- Job: ties the front and rear legs of an assembly cell's welded base, about 460 mm above the floor. The left one also carries a control cabinet.
- Legs: 75 mm square, 950 mm apart between faces. The rail's outer face is flush with theirs.
- Cabinet arms, left side only: 50 mm wide and 75 mm high, joined to the outer face with their middles 30 and 770 mm from the front leg.
- Load: each arm brings 350 N down, 175 mm outside the rail's middle line.
- Earth lead: an M6 lug on top, 775 mm from the front leg, fitted after painting.
- Indoors, moved by fork truck.
- 4 a year.

The rail is loaded mostly in twist, so I want a closed section. I saw it square from 50 x 75 x 3 mm S235 tube, 950 mm long, which welds to legs and arms and is painted with them. The 75 mm height matches the arms. If one end took the whole twist, 700 N x 175 mm = 122 N m over twice the enclosed 3,384 mm² and 3 mm of wall gives 6 MPa. Bending adds about 4 MPa.

A 3 mm wall is too thin for a good M6 thread, and no nut can be held inside a closed tube. So the earth point is a 9 mm hole with a small countersink for a flush rivet nut. Both rails get the hole, so one drawing serves left and right.

The part in CadQuery (millimetres):

```python
"""Low side rail. z runs rearward from the front leg's face; y is up on the left rail, and down on the right one."""

import cadquery as cq

RIVET_NUT = {5: (7, 8.5), 6: (9, 10.5)}  # hole, and length when set
LEAD_IN = 0.5
DEPTH = 1100
LEG, RAIL_W, RAIL_H, TUBE_WALL, TUBE_R = 75, 50, 75, 3, 5
FRAME_EARTH_Y = 850


def tube(w, h, length):
    """Rectangular tube along z from 0."""
    bore = (
        cq.Workplane("XY")
        .rect(w - 2 * TUBE_WALL, h - 2 * TUBE_WALL)
        .extrude(length)
        .edges("|Z")
        .fillet(TUBE_R - TUBE_WALL)
    )
    return cq.Workplane("XY").rect(w, h).extrude(length).edges("|Z").fillet(TUBE_R).cut(bore)


SIDE_RAIL_L = DEPTH - 2 * LEG

d = RIVET_NUT[6][0]
result = (
    tube(RAIL_W, RAIL_H, SIDE_RAIL_L)
    .copyWorkplane(cq.Workplane("ZX", origin=(0, RAIL_H / 2, 0)))
    .pushPoints([(FRAME_EARTH_Y - LEG, 0)])
    .cskHole(d, d + 2 * LEAD_IN, 90, depth=TUBE_WALL)  # for the frame's earth lug
)
```
